In each of two arm joints of a rover, a strain wave cup must turn the inner ring of a crossed roller bearing and the arm plate bolted beyond it. Design the link between cup and ring.

Datum: the ring's face toward the cup; z runs to the arm plate.
- Ring: bore 20 mm, 12 mm thick, six M3 threads on a 28 mm circle. It turns inside a fixed ring of 44 mm bore.
- Arm plate: begins at z 12.5, has a 20 mm bore and must be centred on the ring.
- Cup: seat at z -12.5, bore 10 mm, six M5 clearance holes on a 19 mm circle, turned 30° from the M3. Its clamping face is 27 mm across.
- The housing round it has a 46 mm bore.
- Torque: 20 N·m rated, 45 peak, both ways.
- Grease inside; four a year.

Everything here is round and must run true, so it is turned from bar, then counterbored, drilled and tapped. Stainless 303 cuts freely and gives the short M5 threads more strength than aluminium would.

One 19.98 mm spigot passes through the ring and stands 4 mm into the arm plate, so a single diameter centres both. A 9.98 mm pilot centres the cup. The flange between them is 39 mm across. That clears the fixed ring and the housing.

The torque passes by friction. Six M5 at about 7 kN each carry 6 x 7,000 x 0.15 x 9.5 mm = 60 N·m, above the 45 peak. The six M3 into the ring are the weaker joint: at about 4 kN each they carry 6 x 4,000 x 0.15 x 14 mm = 50 N·m, only 12% above the peak. That takes class 12.9 screws and faces degreased before assembly; class 8.8 would slip at about 29 N·m.

The M3 heads would lie partly under the cup's clamping face, so they sink 3.5 mm into 6.2 mm counterbores. About 1.9 mm of metal stays between these and the M5 threads. The M5 threads are 8 mm deep, with the core drilled to 10.4, which leaves three pitches below the thread for the tap's lead and chips. The drill's point adds 1.3 mm, and 0.8 mm of the 12.5 mm flange remains beyond it. A core of 11.5 would hold more chips, but its point would reach 12.8 and come within 0.1 mm of breaking out at the corner where the ring seats.

CAD program (build123d, mm):

```python
"""Output hub.

z = 0 is the arm plate's near face, 12.5 beyond the brief's datum; a 0.5 shim lies between ring and plate."""

import math
from build123d import *

X, Y, Z = Vector(1, 0, 0), Vector(0, 1, 0), Vector(0, 0, 1)
PITCH = {2.5: 0.45, 3: 0.5, 4: 0.7, 5: 0.8, 6: 1}
CLEARANCE = {2.5: 2.9, 3: 3.4, 4: 4.5, 5: 5.5, 6: 6.6}
LEAD_IN = 0.5


def circle_points(diameter, count, first=0.0):
    turns = [math.radians(first + 360 * k / count) for k in range(count)]
    return [(diameter / 2 * math.cos(a), diameter / 2 * math.sin(a)) for a in turns]


RING_BORE = 20
RING_T = 12
OUTPUT_SHIM_T = 0.5
RING_Z = (-OUTPUT_SHIM_T - RING_T, -OUTPUT_SHIM_T)
OUTPUT_SCREWS = circle_points(28, 6)
CUP_SCREWS = circle_points(19, 6, 30)
CUP_Z = -25
CUP_BORE = 10
OUTPUT_SINK = 3.5
OUTPUT_SINK_D = 6.2
CUT = Mode.SUBTRACT


def at(origin, z=Z, x=None):
    """The place whose z axis points along z."""
    return Plane(origin, x_dir=x or (X if abs(Vector(z).X) < 0.9 else Y), z_dir=z).location


def on(points, z):
    return [(x, y, z) for x, y in points]


def pegs(d, points, along, length, mode=Mode.ADD):
    with Locations(*[at(p, along) for p in points]):
        Cylinder(d / 2, length, align=(Align.CENTER, Align.CENTER, Align.MIN), mode=mode)


def holes(d, points, along, depth):
    pegs(d, points, along, depth, CUT)


def tapped(thread, points, along, depth):
    """Blind threads; the core drill goes three pitches deeper."""
    holes(thread, points, along, depth)
    holes(thread - PITCH[thread], points, along, depth + 3 * PITCH[thread])


def outline(*corners):
    """A polygon; a third number rounds that corner."""
    with BuildSketch() as sketch:
        Polygon(*[c[:2] for c in corners], align=None)
        for x, y, radius in (c for c in corners if len(c) > 2 and c[2]):
            fillet(sketch.vertices().sort_by_distance((x, y, 0))[0], radius)
    return sketch.sketch


def section(*corners):
    """Half section of a round piece as (radius, z); a third number chamfers that corner."""
    points = []
    for before, corner, after in zip(corners[-1:] + corners[:-1], corners, corners[1:] + corners[:1]):
        here = Vector(corner[:2])
        cut = [here + (Vector(other[:2]) - here).normalized() * corner[2] for other in (before, after)] if len(corner) > 2 else [here]
        points += [(round(p.X, 3), round(p.Y, 3)) for p in cut]
    return points


def turned(points, mode=Mode.ADD):
    revolve(Plane.XZ * outline(*points), Axis.Z, mode=mode)


OUTPUT_HUB = section((0, CUP_Z - 3), (CUP_BORE / 2 - 0.01, CUP_Z - 3, LEAD_IN), (CUP_BORE / 2 - 0.01, CUP_Z), (19.5, CUP_Z, LEAD_IN), (19.5, RING_Z[0], LEAD_IN), (RING_BORE / 2 - 0.01, RING_Z[0]), (RING_BORE / 2 - 0.01, 4, LEAD_IN), (0, 4))

with BuildPart() as hub:
    turned(OUTPUT_HUB)
    holes(CLEARANCE[3], on(OUTPUT_SCREWS, CUP_Z), Z, RING_Z[0] - CUP_Z)
    holes(OUTPUT_SINK_D, on(OUTPUT_SCREWS, CUP_Z), Z, OUTPUT_SINK)
    tapped(5, on(CUP_SCREWS, CUP_Z), Z, 8)  # no deeper: the core drill's point ends 0.8 short of the ring's seat

result = hub.part
```
